Design the open carrier of a plug-in fan module. It slides into a switch bay 45.6 wide × 42 high (mm). Datum: bay centre line; x = 0 at the fan's outlet face, inward positive; y left, z up.
- Bay stop: x = 93. Key rib on the right: 1.5 thick, 2 deep, z = 3.6, x = 65 to 93; an inverted module must jam on it.
- Fan, 40 square, x = 0 to 56: lowered in from above.
- Front box: 0.8 ears riveted inside the walls, z = ±13.1, x = 8 right, x = 4 left.
- Latch spring: its root, 17 wide, is riveted inside the right wall at x = 8, z = ±4.2; passes out through it, 10 wide, ahead of x = 3.4.
- Rivets 2.5, flush outside.
- Four snap posts, 3.2 holes, at (86, ±16), (64, 8), (64, −16): seats at z = −19.2, barbs 1.5 below.
- Earthing strip 7 × 1.5 × 36, upright on the right wall, x = 17.5.
- Serial label 39 × 10 × 0.1, corners R2: outside on the right wall, centred at x = 50.5, z = −11.5.

Handle pull 60 N. Indoors. 60,000 a year.

The fan and the bay leave 2.8 mm a side, so the tray is a channel of 0.6 mm DC01 steel, zinc plated, from a progressive die. It measures 45 × 41.6 mm, which leaves 0.3 mm a side and 0.2 mm above and below.

Hems stiffen the top edges. They fold inward but leave 41.4 mm, so the fan still drops in. The left one starts behind its ear; the right one breaks at the strip's seat.

The wall tips turn in 20° and the floor's nose turns up 40°, to find the bay. Only the right wall has the 2 mm key slot, flared at its mouth.

On the plain wall the 1.5 mm strip would be crushed into a 0.3 mm gap. Its seat is sunk 0.6 mm, which leaves 0.9.

Four dimples 1 mm high raise the post seats. The barbs then end 0.1 mm above the tray's underside and cannot drag on the bay. Rivet holes are countersunk for flush flares.

The part in CadQuery (millimetres):

```python
"""Tray."""

from math import cos, radians, sin, tan
import cadquery as cq

NEAR, FAR = -1, 1  # the latch is on the near wall
T, BEND_R, HALF_W, HALF_H = 0.6, 0.6, 22.5, 20.8
WALL_IN, WALL_MID, WALL_FOOT = HALF_W - T, HALF_W - T / 2, T + BEND_R - HALF_H
WALL_FRONT, FLOOR_X, FLOOR_END = -1.5, (0.3, 89), (20.4, 90.2)
NOSE_X, NOSE_W, NOSE_L, NOSE_RISE = 90.6, 22, 2.8, 40  # the floor's nose is turned up to climb the bay's sill
HEM_R, HEM_LEG, RELIEF = 0.3, 2.4, 0.65
HEM_Z = HALF_H - HEM_R - T
KNEES, TAPER, HEM_END = (65, 73), 17, 89.5  # the hem takes the curve in straight lengths
FRONT_HEM, HEM_START = (0.5, 12), {NEAR: 23, FAR: 11}
LEAD_IN_X, LEAD_IN, TIP_X, TIP_Z = 91, 20, 93, (-16.5, 13.8)
SLOT_X, SLOT_Z, SLOT_W, SLOT_FLARE = (63.5, 88), 3.6, 2, 3
NOTCH_X, NOTCH_W = 3.4, 11.2
SEAT_X, SEAT_L, SEAT_DEPTH, SEAT_Z, SEAT_RELIEF = 17.5, 9, 0.6, -15.4, 1.4
LABEL_AT, LABEL, LABEL_SEAT = (50.5, -11.5), (39, 10, 2), 0.2
DIMPLE_D, DIMPLE_H, POST_HOLE = 4.8, 1, 3.2
RIVET_HOLE = 2.6
RIVET_FLARE = 4
RIVET_X, CAP_RIVET_Z, LEAF_RIVET_Z = {NEAR: 8, FAR: 4}, 13.1, 4.2
CAP_RIVETS = [(side, RIVET_X[side], z) for side in (NEAR, FAR) for z in (CAP_RIVET_Z, -CAP_RIVET_Z)]
LEAF_RIVETS = [(NEAR, RIVET_X[NEAR], z) for z in (LEAF_RIVET_Z, -LEAF_RIVET_Z)]
POSTS = [(86, 16), (86, -16), (64, 8), (64, -16)]


def sheet(plane, start, bend_x, length, angle, t, r):
    """The section of a sheet t thick, its middle running along x from start to bend_x,
    then turned up by the angle for a length, bent to an inside radius r."""
    turn = radians(angle)
    setback = (r + t / 2) * tan(turn / 2)
    leg = length - setback

    def at(radius, a, along=0):
        return (bend_x - setback + radius * sin(a) + along * cos(a),
                start[1] + r + t / 2 - radius * cos(a) + along * sin(a))

    return (
        cq.Workplane(plane)
        .moveTo(start[0], start[1] - t / 2)
        .lineTo(*at(r + t, 0))
        .threePointArc(at(r + t, turn / 2), at(r + t, turn))
        .lineTo(*at(r + t, turn, leg))
        .lineTo(*at(r, turn, leg))
        .lineTo(*at(r, turn))
        .threePointArc(at(r, turn / 2), at(r, 0))
        .lineTo(start[0], start[1] + t / 2)
        .close()
    )


def between(x, y, z):
    """A block between two values on each axis."""
    size = [abs(b - a) for a, b in (x, y, z)]
    return cq.Workplane("XY", origin=(min(x), min(y), min(z))).box(*size, centered=False)


def wall_plane(side, y=HALF_W):
    """The plane of a wall, drawn on in x and z."""
    return cq.Workplane("XZ", origin=(0, side * y, 0))


def hems(side):
    """Start and end of each length of hem, on the line where it leaves the wall."""
    knee = cq.Vector(KNEES[1], HEM_Z - (KNEES[1] - KNEES[0]) * tan(radians(TAPER / 2)))
    end = cq.Vector(HEM_END, knee.y - (HEM_END - KNEES[1]) * tan(radians(TAPER)))
    turns = [cq.Vector(HEM_START[side], HEM_Z), cq.Vector(KNEES[0], HEM_Z), knee, end]
    runs = [(cq.Vector(FRONT_HEM[0], HEM_Z), cq.Vector(FRONT_HEM[1], HEM_Z))] if side == NEAR else []
    for a, b in zip(turns, turns[1:]):
        gap = (b - a).normalized() * (RELIEF / 2)
        runs.append((a if a is turns[0] else a + gap, b if b is end else b - gap))
    return runs


def wall_outline(side):
    """A wall from the side, without its hems."""
    top = [(p.x, p.y) for run in hems(side) for p in run]
    rear = [(LEAD_IN_X - 0.5, top[-1][1] - 0.3), (TIP_X - 1, TIP_Z[1]), (TIP_X, TIP_Z[1] - 0.8)]
    if side == NEAR:
        low, high = SLOT_Z - SLOT_W / 2, SLOT_Z + SLOT_W / 2
        rear += [(TIP_X, high + SLOT_FLARE), (SLOT_X[1], high), (SLOT_X[0], high), (SLOT_X[0], low),
                 (SLOT_X[1], low), (LEAD_IN_X - 0.5, low - 2), (TIP_X - 0.6, low - 2), (TIP_X, low - SLOT_FLARE)]
        front = [(WALL_FRONT, -NOTCH_W / 2), (NOTCH_X, -NOTCH_W / 2), (NOTCH_X, NOTCH_W / 2), (WALL_FRONT, NOTCH_W / 2)]
    else:
        front = []
    return [(FLOOR_X[0], WALL_FOOT), (FLOOR_X[0], WALL_FOOT + 0.6), (WALL_FRONT, WALL_FOOT + 1.6), *front,
            (WALL_FRONT, HEM_Z - 2), (FRONT_HEM[0] - 0.6, HEM_Z), *top, *rear,
            (TIP_X, TIP_Z[0]), (FLOOR_X[1], WALL_FOOT + 1), (FLOOR_X[1], WALL_FOOT)]


floor, inside = -HALF_H, T - HALF_H
channel = between(FLOOR_X, (-HALF_W, HALF_W), (floor, WALL_FOOT + 1)).edges("|X and <Z").fillet(BEND_R + T)
hollow = between(FLOOR_X, (-WALL_IN, WALL_IN), (inside, WALL_FOOT + 1)).edges("|X and <Z").fillet(BEND_R)
nose = sheet("XZ", (FLOOR_X[1], T / 2 - HALF_H), NOSE_X, NOSE_L, NOSE_RISE, T, BEND_R).extrude(NOSE_W / 2, both=True)
tray = (
    channel.cut(hollow)
    .union(between((FLOOR_X[1], FLOOR_END[1]), (-FLOOR_END[0], FLOOR_END[0]), (floor, inside)))
    .union(nose)
)

for side in (NEAR, FAR):
    # Wall, its end turned in to find the bay
    wall = sheet(
        "XY", (WALL_FRONT, -WALL_MID), LEAD_IN_X, 4 / cos(radians(LEAD_IN)), LEAD_IN, T, BEND_R
    ).extrude(HALF_H, both=True)
    if side == FAR:
        wall = wall.mirror("XZ")
    outline = wall_plane(side).polyline(wall_outline(side)).close().extrude(3, both=True)
    tray = tray.union(wall.intersect(outline))
    # Hems, folded inward
    for a, b in hems(side):
        along = cq.Vector(b.x - a.x, 0, b.y - a.y)
        across = cq.Plane(origin=(a.x, side * (WALL_IN - HEM_R), a.y), xDir=(0, 1, 0), normal=along)
        hem = (
            cq.Workplane(across)
            .moveTo(side * (HEM_R + T), 0)
            .threePointArc((0, HEM_R + T), (-side * (HEM_R + T), 0))
            .lineTo(-side * (HEM_R + T), -HEM_LEG)
            .lineTo(-side * HEM_R, -HEM_LEG)
            .lineTo(-side * HEM_R, 0)
            .threePointArc((0, HEM_R), (side * HEM_R, 0))
            .close()
            .extrude(along.Length)
        )
        tray = tray.union(hem)


# Sunk seat for the wall gasket, with a relief under it
def gasket_seat(y):
    x0, x1, d = SEAT_X - SEAT_L / 2, SEAT_X + SEAT_L / 2, SEAT_DEPTH
    return (
        cq.Workplane("XY", origin=(0, 0, SEAT_Z))
        .polyline([(x0, -y), (x1, -y), (x1 - d, d - y), (x0 + d, d - y)])
        .close()
        .extrude(HEM_Z - SEAT_Z)
    )


tray = tray.union(gasket_seat(WALL_IN)).cut(gasket_seat(HALF_W))
tray = tray.cut(
    between(
        (SEAT_X - SEAT_L / 2, SEAT_X + SEAT_L / 2), (-HALF_W, -WALL_IN), (SEAT_Z - SEAT_RELIEF, SEAT_Z)
    )
)


# Sunk seat for the serial label, and dimples that keep the posts' barbs off the bay's floor
def label_seat(y):
    return (
        wall_plane(NEAR, y + LABEL_SEAT)
        .center(*LABEL_AT)
        .rect(LABEL[0] + 1 + 2 * LABEL_SEAT, LABEL[1] + 1 + 2 * LABEL_SEAT)
        .extrude(-2 * LABEL_SEAT)
        .edges("|Y")
        .fillet(LABEL[2] + LABEL_SEAT)
        .faces(">Y")
        .edges()
        .chamfer(LABEL_SEAT)
    )


def dimples(z):
    cone = cq.Solid.makeCone(DIMPLE_D / 2 + DIMPLE_H, DIMPLE_D / 2, DIMPLE_H)
    return (
        cq.Workplane("XY", origin=(0, 0, z))
        .pushPoints(POSTS)
        .eachpoint(lambda loc: cone.moved(loc), useLocalCoordinates=True)
    )


tray = tray.union(label_seat(WALL_IN)).cut(label_seat(HALF_W))
tray = tray.union(dimples(inside)).cut(dimples(floor))
tray = tray.cut(
    cq.Workplane("XY", origin=(0, 0, inside + DIMPLE_H)).pushPoints(POSTS).circle(POST_HOLE / 2).extrude(-2)
)

for side in (NEAR, FAR):
    outer = cq.Plane(origin=(0, side * HALF_W, 0), xDir=(1, 0, 0), normal=(0, side, 0))
    # local y points down on the far wall
    rivets = [(x, -side * z) for s, x, z in CAP_RIVETS + LEAF_RIVETS if s == side]
    tray = (
        tray.copyWorkplane(cq.Workplane(outer))
        .pushPoints(rivets)
        .cskHole(RIVET_HOLE, RIVET_FLARE, 120, depth=1)
    )

result = tray
```
